Behind each of a combat robot's two weapon arms we need a fore-and-aft member that takes the arm's inner screws, stiffens belly and deck, and steadies the motors. From the wheel axle, x forward and z up: the front plate's inner face is at x 208, with M6 screws at z -45, 0 and 45 reaching 15 mm in, each pulling up to 1.8 kN. The deck lies on z 57. The belly is flat at z -135 as far as x 108, then rises at 38° to x 208, z -57. A 108 mm drive motor crosses at x 7, z -73 and slides 3 mm either way along a line falling forward at 28°. Its studs, at x -8 and 22, reach z -7 and must pass. On the left only, a 102 mm weapon motor crosses at x 115, z 0 and slides 4 mm back and 15 mm forward. Behind the member the battery tray goes in from below, with its front at x -57. One drawing should serve both sides; two a year.

Everything this part touches lies in one plane or meets its edge, so it is a flat profile: 10 mm 6061-T6 plate, laser cut, then tapped in its edges. Ten millimetres leaves 2 mm beside an M6 thread.

The front edge has three M6 threads 17 mm deep for the arm. M5 threads take the belly at three places and the deck at two.

Each motor lies in a slot 0.4 mm wider than its can, as long as its travel, so the can is steadied but still slides. The drive motor's slot leaves over 6 mm of metal to the belly and to the rear edge. The weapon motor's leaves just under 6 mm to the deck.

A window above the drive motor lets its studs and leads through, and a second one lower down saves weight. On the right the weapon motor's slot stays empty and only lightens the plate, which is cheaper than a second drawing.

CAD program (FreeCAD, mm):

```python
"""Motor rib, drawn flat: from the wheel axle x points forward and y up (the brief's z), and z runs through the plate.

The right one's second saddle holds no motor, and only lightens it.
"""

import math
import FreeCAD as App
import Part
from FreeCAD import Vector

PITCH = {3: 0.5, 4: 0.7, 5: 0.8, 6: 1, 8: 1.25, 10: 1.5, 12: 1.75}  # ISO metric coarse
EDGE_TAP, LONG_TAP = 13, 17  # depth of the threads in the edges: the M5 ones are cut 1 short of the first, and the M6 ones for the arm take the second
HALF_LENGTH = 213
GUARD_H, GUARD_T = 114, 5
INSIDE_X = HALF_LENGTH - GUARD_T
FRAME_SCREW_Z = (-45, 0, 45)
PLATE_T = 10  # thickness of the rib
BODY_Z = 135
SLOPE, COVER_R = 38, 6
ROOF_X = INSIDE_X - (BODY_Z - GUARD_H / 2) / math.tan(math.radians(SLOPE))
LOW_SCREW = 30
POCKET_R = 10
RIB_REAR, RIB_TOP_X, SADDLE_PLAY = (-56, -20), -2, 0.4
RIB_BELLY_X, RIB_DECK_X = (-42, 75), (8, 163)
RIB_WINDOWS = [[(-22, -44), (36, -44), (48, -5), (48, 36), (0, 36), (-22, 4)],  # the drive motor's terminals and leads pass through the first
               [(76, -104), (88, -122), (108, -122), (160, -80), (160, -64), (76, -64)]]
CHAIN_PITCH = 9.525
WHEEL_CHAIN, MOTOR_CHAIN = (57, 13, 66), (45, 10, 62)  # teeth of the large and the small sprocket, links
MOTOR_CHAIN_ANGLE = -28
CHAIN_SLACK = 0.3  # comes off the centre distance of the wheel chains; a slipper takes up the slack and the wear
DRIVE_MOTOR_D = 108
TENSION = 6  # the drive motors slide by this to tighten their chains
DISC_X = 454
WEAPON_MOTOR_D = 102
BELT_PITCH = 8
BELT_TEETH = 115
BELT_TAKE_UP, BELT_EASE = 4, 15  # the motor slides back by the first to tighten the belt, and forward by the second to free it
MOTOR_PULLEY, SHAFT_PULLEY = 22, 38
DECK_Z = GUARD_H / 2
UP = (0, 0, 1)


def polar(r, degrees):
    return r * math.cos(math.radians(degrees)), r * math.sin(math.radians(degrees))


def chain_radius(teeth):
    return CHAIN_PITCH / 2 / math.sin(math.pi / teeth)


def pulley_radius(teeth):
    return teeth * BELT_PITCH / (2 * math.pi)


def centres(r1, r2, n1, n2, links, pitch):
    """The distance at which a chain or belt of so many pitches lies taut, and the angle of its runs."""
    c = links * pitch / 2
    for _ in range(40):
        a = math.asin((r1 - r2) / c)
        c = (links - n1 * (0.5 + a / math.pi) - n2 * (0.5 - a / math.pi)) * pitch / (2 * math.cos(a))
    return c, math.degrees(a)


def chain_data(large, small, links):
    return chain_radius(large), chain_radius(small), large, small, links, CHAIN_PITCH


BELT_DATA = (pulley_radius(SHAFT_PULLEY), pulley_radius(MOTOR_PULLEY), SHAFT_PULLEY, MOTOR_PULLEY, BELT_TEETH, BELT_PITCH)
LAYSHAFT_X = CHAIN_SLACK - centres(*chain_data(*WHEEL_CHAIN))[0]
MOTOR_REACH = polar(centres(*chain_data(*MOTOR_CHAIN))[0], MOTOR_CHAIN_ANGLE)
DRIVE_X, DRIVE_Z = LAYSHAFT_X + MOTOR_REACH[0], MOTOR_REACH[1]
WEAPON_X = DISC_X - centres(*BELT_DATA)[0]
WEAPON_SLOT_X, WEAPON_SLOT = WEAPON_X + (BELT_EASE - BELT_TAKE_UP) / 2, BELT_EASE + BELT_TAKE_UP


def slope_screw(way, up, along):
    """A screw in the front (way 1) or rear slope of the top (up 1) or bottom cover: x, z and its direction."""
    (dx, dz), (nx, nz) = polar(along, SLOPE), polar(1, 90 - SLOPE)
    return way * (INSIDE_X - dx), up * (GUARD_H / 2 + dz), (way * nx, 0, up * nz)


def belly_screws(up):
    return [(x, up * BODY_Z, (0, 0, up)) for x in RIB_BELLY_X] + [slope_screw(1, up, LOW_SCREW)]


def tapped(shape, places, d, depth):
    """Blind tapped holes, drilled three pitches deeper than their thread."""
    for point, way in places:
        shape = shape.cut(Part.makeCylinder(d / 2, depth, point, -way))
        shape = shape.cut(Part.makeCylinder((d - PITCH[d]) / 2, depth + 3 * PITCH[d], point, -way))
    return shape


def rounded(points, r):
    """A plate with this outline, its corners rounded."""
    corners = [Vector(x, y, 0) for x, y in points]
    plate = Part.Face(Part.makePolygon(corners + corners[:1])).extrude(Vector(0, 0, PLATE_T))
    return plate.makeFillet(r, [e for e in plate.Edges if e.BoundBox.ZLength > PLATE_T / 2])


def slot(x, y, length, d, angle=0):
    """A slot through the plate; length is between the centres of its ends."""
    a, r = length / 2, d / 2
    outline = [
        Part.LineSegment(Vector(-a, -r, 0), Vector(a, -r, 0)),
        Part.Arc(Vector(a, -r, 0), Vector(a + r, 0, 0), Vector(a, r, 0)),
        Part.LineSegment(Vector(a, r, 0), Vector(-a, r, 0)),
        Part.Arc(Vector(-a, r, 0), Vector(-a - r, 0, 0), Vector(-a, -r, 0)),
    ]
    shape = Part.Face(Part.Wire([g.toShape() for g in outline])).extrude(Vector(0, 0, PLATE_T))
    shape.Placement = App.Placement(Vector(x, y, 0), App.Rotation(Vector(0, 0, 1), angle))
    return shape


def edge_threads(shape, screws, d, depth):
    """In a plate that stands along the robot; each screw is x, z and its direction."""
    return tapped(shape, [(Vector(x, z, PLATE_T / 2), Vector(way[0], way[2], 0)) for x, z, way in screws], d, depth)


def frame_screws(way):
    return [(way * INSIDE_X, z, (way, 0, 0)) for z in FRAME_SCREW_Z]


rib = rounded([(INSIDE_X, -GUARD_H / 2), (INSIDE_X, DECK_Z), (RIB_TOP_X, DECK_Z), RIB_REAR, (RIB_REAR[0], -BODY_Z), (ROOF_X, -BODY_Z)], COVER_R + 2)
for window in RIB_WINDOWS:
    rib = rib.cut(rounded(window, POCKET_R))
rib = rib.cut(slot(DRIVE_X, DRIVE_Z, TENSION, DRIVE_MOTOR_D + SADDLE_PLAY, MOTOR_CHAIN_ANGLE))
rib = rib.cut(slot(WEAPON_SLOT_X, 0, WEAPON_SLOT, WEAPON_MOTOR_D + SADDLE_PLAY))
rib = edge_threads(rib, belly_screws(-1) + [(x, DECK_Z, UP) for x in RIB_DECK_X], 5, EDGE_TAP - 1)
rib = edge_threads(rib, frame_screws(1), 6, LONG_TAP)

result = rib
Part.show(result)
```
